Design the tube that houses the cells of a bicycle battery. It is 236 mm long and continues the outline of the caps at its ends: 92 mm across, with the crown sunk 1 mm between two creases 35 to 39° either side of the top. Each cap has a lip of 44.2 mm radius, notched 5.8 mm wide at the screws, that enters 7.6 mm, presses a sponge gasket on the tube's end, and is held by three 2.9 mm thread-forming screws, 41 mm from the axis at 0 and ±144° from the top. The screws enter 10 to 15 mm and may see about 160 N each.

The sleeved cell core has the same outline at 44.2 mm radius, with grooves 5.8 mm wide at the screws, reaching in to 38.1 mm. The cells give off about 45 W on a long hill, and the tube is their way to the air. It meets rain and grit. Yearly need: 30,000.

One constant section the whole way, with heat to shed, points to an extrusion: aluminium 6063-T6, sawn to length.

The wall is 1.5 mm, which leaves the core and the caps' lips 0.3 mm all round. The screws bite in three ports that are part of the section, so nothing has to be drilled or tapped. Each port is 5.2 mm wide round a 2.4 mm bore, which gives side walls of 1.4 mm, close to the tube's own; the root behind the bore is thicker, up to 3.8 mm. The ports have 0.3 mm a side in the core's grooves, and keep the core from turning.

The ports are open toward the axis. Closed ones would each need a thin 2.4 mm mandrel in the die; open ones are formed by the same mandrel as the bore. Their ends give the caps a hard stop.

CAD program (OpenSCAD, mm):

```openscad
// Shell.

$fn = 96;

PILOT = 2.4;
SHELL_L = 236;
SHELL_R = 46;
CROWN_DROP = 1;
CROWN_AT = 35;
CREASE_AT = 39;
// screw ports
PORT_R = 41;
PORT_D = 5.2;
PORT_AT = [0, 144, -144];
SHELL_WALL = 1.5;

function polar(r, angle) = r * [sin(angle), cos(angle)];

// Round-ended slots that run outward from a circle.
module radial(d, angles = PORT_AT, r = PORT_R) {
    for (angle = angles)
        hull()
            for (at = [r, r + 8])
                translate(polar(at, angle)) circle(d = d);
}

// The pack's section: a circle with a sunk crown between two creases.
module outline(r) {
    crown = r * (1 - CROWN_DROP / SHELL_R);
    polygon(concat(
        [for (a = [CREASE_AT : 360 - CREASE_AT]) polar(r, a)],
        [for (a = [-CROWN_AT : CROWN_AT]) polar(crown, a)]
    ));
}

module pilot() {
    top = 1.5 - 3 / tan(69);
    polygon([[-1.5, PORT_R - 3], [1.5, PORT_R - 3], [top, PORT_R], [-top, PORT_R]]);
    translate([0, PORT_R]) circle(d = PILOT);
}

module bore() {
    difference() {
        outline(SHELL_R - SHELL_WALL);
        radial(PORT_D);
    }
    for (angle = PORT_AT)
        rotate(-angle) pilot();
}

module shell() {
    rotate([90, 0, 90])
        linear_extrude(SHELL_L)
            difference() {
                outline(SHELL_R);
                bore();
            }
}

shell();
```
